Small dental instruments and consumables need sorting inside a drawer. This loose insert lies on the drawer's flat floor and is lifted out for washing. The drawer is 472 mm long at its opening, and rivet tails on both sides leave 424 mm of free width. The insert should keep at least six sorts apart, let instruments up to 160 mm long lie flat, and be easy to pick from with gloved fingers. It carries only a few kilograms, spread over the floor, and is wiped with disinfectant. Two drawers in each cabinet have one, which makes 1,200 a year.

At 1,200 a year a thermoforming tool is affordable, while an injection mould of this size is hard to repay. The insert is formed from polystyrene, HIPS, with a 1.4 mm wall.

It measures 445 x 410 mm, so it passes between the rivet tails with 7 mm to spare on each side. Two rows of four pockets keep eight sorts apart. Each pocket is 201.5 x 85 mm within its rounded rim and 25 mm deep, shallow for its width, so the sheet isn't stretched far.

The walls have 5 degrees of draft to release from the tool. The 8 mm radius round each floor spares the sheet a thin corner and lets a finger sweep small things out. Lands 14 mm wide, rounded toward the pockets, join them into one tray. The pocket floors rest on the drawer, so the lands carry little.

The part in CadQuery (millimetres):

```python
"""Organiser."""

import cadquery as cq

ORGANISER, ORGANISER_T, POCKETS, POCKET_H, POCKET_LAND = (445, 410), 1.4, (2, 4), 25, 14


def organiser_form(skin):
    """All that lies more than skin below the organiser's upper face."""
    pitch = [(size - POCKET_LAND) / count for size, count in zip(ORGANISER, POCKETS)]
    pocket = (
        cq.Sketch()
        .rect(*[step - POCKET_LAND + 2 * skin for step in pitch])
        .vertices()
        .fillet(16 + skin)
        .reset()
    )
    top = cq.Workplane("XY", origin=(0, 0, -skin))
    pockets = top.rarray(*pitch, *POCKETS).placeSketch(pocket).extrude(-POCKET_H, taper=5)
    form = top.rect(*ORGANISER).extrude(-(POCKET_H + 5)).cut(pockets)
    form = form.faces("|Z").faces(">Z[1]").edges().fillet(8 + skin)
    land = form.faces(">Z").val()
    return form.newObject(land.innerWires()).edges().fillet(5 - skin)


result = organiser_form(0).cut(organiser_form(ORGANISER_T))
```
